A resolver's stator is turned by hand to its zero position and must then be clamped without shifting. Design the piece that clamps it.

- The stator has a flange 37 mm in diameter, behind which its body is 34 mm.
- The flange stands 0.2 mm proud of the steel seat round it.
- The seat has three M2.5 threads on a 43 mm circle, at 30°, 150° and 270°. Screw heads are 4.5 mm wide.
- Other screws, with heads 5.5 mm wide on a 57 mm circle, must stay reachable with this piece in place.
- The stator must turn freely while the screws are loose.
- Dry, closed space, up to about 120 °C.
- 4,000 a year.

A flat ring does the job, since the flange already stands proud: the screws press on it and not on the seat. One ring also presses at three places at once, where separate clips could each nudge the stator as they are tightened.

It is laser-cut from 2.5 mm galvanised DX51D. The outline has no bends or fits, so nothing else needs machining, and the zinc is protection enough in a dry space.

The 34.5 mm bore clears the body by 0.25 mm all round and overlaps the flange by 1.25 mm. The outside is 51 mm, which stays 0.25 mm inside the neighbouring screw heads. Three 2.9 mm holes take the M2.5 screws, with at least 2.5 mm of metal left on either side. As the ring itself doesn't turn, plain round holes do; the stator turns beneath it.

The part in CadQuery (millimetres):

```python
"""Pressure plate."""

import cadquery as cq

CLEAR = {2.5: 2.9, 3: 3.4}
RESOLVER_BODY_D = 34
CLAMP_T = 2.5
CLAMP_PCD = 43
CLAMP_ANGLE = 30
CLAMP_D, CLAMP_BORE = 51, RESOLVER_BODY_D + 0.5

plate = (
    cq.Workplane("XY")
    .circle(CLAMP_D / 2)
    .circle(CLAMP_BORE / 2)
    .extrude(CLAMP_T)
)

CLAMP_SCREWS = (
    cq.Workplane("XY")
    .polarArray(CLAMP_PCD / 2, CLAMP_ANGLE, 360, 3)
    .circle(CLEAR[2.5] / 2)
    .extrude(CLAMP_T)
)

result = plate.cut(CLAMP_SCREWS)
```
